- Steadies the outer ends of two steel pins in a right elbow lock, so that neither stands as a cantilever.
- Origin: elbow axis, on this part's underside. X front, Y toward the shoulder, Z outward.
- Pivot, 12 mm, at (0, 0); pawl pin, 5 mm, at (-13, 27). Both end at Z 2.3. Three thin wires leave through the pivot's bore.
- It stands on three 8 mm posts at (17.1, 24.3), (9, 41) and (-12.2, 42.5). Each has a 5 mm spigot, 1.1 mm long, with an M2.5 thread.
- A wire clip is screwed on top with M2.5 at (4.5, 13).
- With the lock under 35 N m, its own force pushes the two pins in opposite directions with about 1.1 kN each, a couple of about 25 N m. The arm, inward of the hinge, tilts the pivot and can add about 0.9 kN there.
- The cover's roof is at Z 6.6; clip and screw heads need 3 mm of that.
- Must lift off for service. 100 a year, as light as possible.

The couple has to go from two pins into three posts, all in one plane, so a flat plate does it. It is milled from 7075 bar, reamed and anodised.

- Thickness is 2.5 mm. The pawl pin bears on about 1.7 mm of it after the lead-ins: 1,100 / (5 × 1.7) = 130 MPa.
- The posts' 5 mm spigots enter seats 1.3 mm deep and carry the side load. From the lock's couple alone the farthest takes about 0.7 kN on 0.65 mm of full-width contact, or 220 MPa. The pivot's tilt may double this, and must be tested. The M2.5 screws are there to clamp.
- The outline runs 4.2 mm outside the post centres, just past the posts' own edge. A 9.5 mm radius round the pivot leaves a 3.5 mm wall, blended in with wide fillets. Nearly 4 mm of metal surrounds the pawl pin.
- A 14 mm hole in the middle saves about 1 g.
- Lead-ins underneath help the five pin and post ends enter together.
- The pivot's hole is open, so the wires pass straight to the clip. They turn over its top edge and rub on it as the elbow moves, and a sharp edge would cut into them, so it has a 0.5 mm chamfer. The pivot bears only below that.

The model, in CadQuery:

```python
"""Bridge right."""

import math
import cadquery as cq

MOST_FLEXION = 120  # the elbow's fullest bend, in degrees; it places one of the posts
BRIDGE_T = 2.5
LINK_W = 17
PIVOT_D = 12
PIVOT_MOUTH = 0.5  # chamfer on the hole's top edge, where the wires turn over it
LEAD_IN = 0.3
POST_D = 8
SPIGOT_D = 5
SPIGOT_SEAT = 1.3
STOP_REACHES, UPPER_POSTS = (17.5, 27), ((9, 41), (-12.2, 42.5))
BRIDGE_EDGE, BRIDGE_BEVEL, BRIDGE_HUB_R, BRIDGE_LUG, BRIDGE_HOLE = 4.2, 0.8, 9.5, (-2.5, 0), ((0, 33), 14)
PAWL_AT = (-13, 27)
PAWL_PIN_D = 5
CLIP_Y = 13
CLIP_SCREW = 4.5
M25 = 2.5
M25_CLEAR = 2.9


def sin(a):
    return math.sin(math.radians(a))


def cos(a):
    return math.cos(math.radians(a))


def polar(r, a):
    return cq.Vector(r * cos(a), r * sin(a))


STOP_SIDE = (LINK_W + POST_D) / 2
POSTS = [(-STOP_SIDE, -STOP_REACHES[0]), (polar(STOP_REACHES[1], MOST_FLEXION - 90) + polar(STOP_SIDE, MOST_FLEXION)).toTuple()[:2], *UPPER_POSTS]


def at_hub_corner(edge):
    c = edge.Center()
    return c.y > 1 and abs(math.hypot(c.x, c.y) - BRIDGE_HUB_R) < 0.01


def bridge_blank():
    lug = (PAWL_AT[0] + BRIDGE_LUG[0], PAWL_AT[1] + BRIDGE_LUG[1])
    hub = cq.Workplane("XY").circle(BRIDGE_HUB_R).extrude(BRIDGE_T)
    return (
        cq.Workplane("XY")
        .polyline([(0, 0), *POSTS[1:], lug])
        .close()
        .offset2D(BRIDGE_EDGE)
        .extrude(BRIDGE_T)
        .union(hub)
        .edges("|Z")
        .filter(at_hub_corner)
        .fillet(BRIDGE_HUB_R)
    )


def make_bridge_right():
    """Carries the outer ends of pivot and pawl pin, and hands the lock's couple to the spigots of three posts."""
    part = bridge_blank().faces(">Z").edges().chamfer(BRIDGE_BEVEL)
    part = part.faces(">Z").workplane(origin=(0, 0, 0))
    for at, across in (BRIDGE_HOLE, ((CLIP_SCREW, CLIP_Y), M25)):
        part = part.pushPoints([at]).hole(across)
    part = part.pushPoints([(0, 0)]).cskHole(PIVOT_D, PIVOT_D + 2 * PIVOT_MOUTH, 90)

    # seen from below, y runs the other way
    part = part.faces("<Z").workplane(origin=(0, 0, 0))
    for (x, y), across in (((0, 0), PIVOT_D), (PAWL_AT, PAWL_PIN_D)):
        part = part.pushPoints([(x, -y)]).cskHole(across, across + 2 * LEAD_IN, 90)
    spigots = [(x, -y) for x, y in POSTS[1:]]
    return (
        part.pushPoints(spigots)
        .cboreHole(M25_CLEAR, SPIGOT_D, SPIGOT_SEAT)
        .pushPoints(spigots)
        .cskHole(M25_CLEAR, SPIGOT_D + LEAD_IN, 90)
    )


result = make_bridge_right()
```
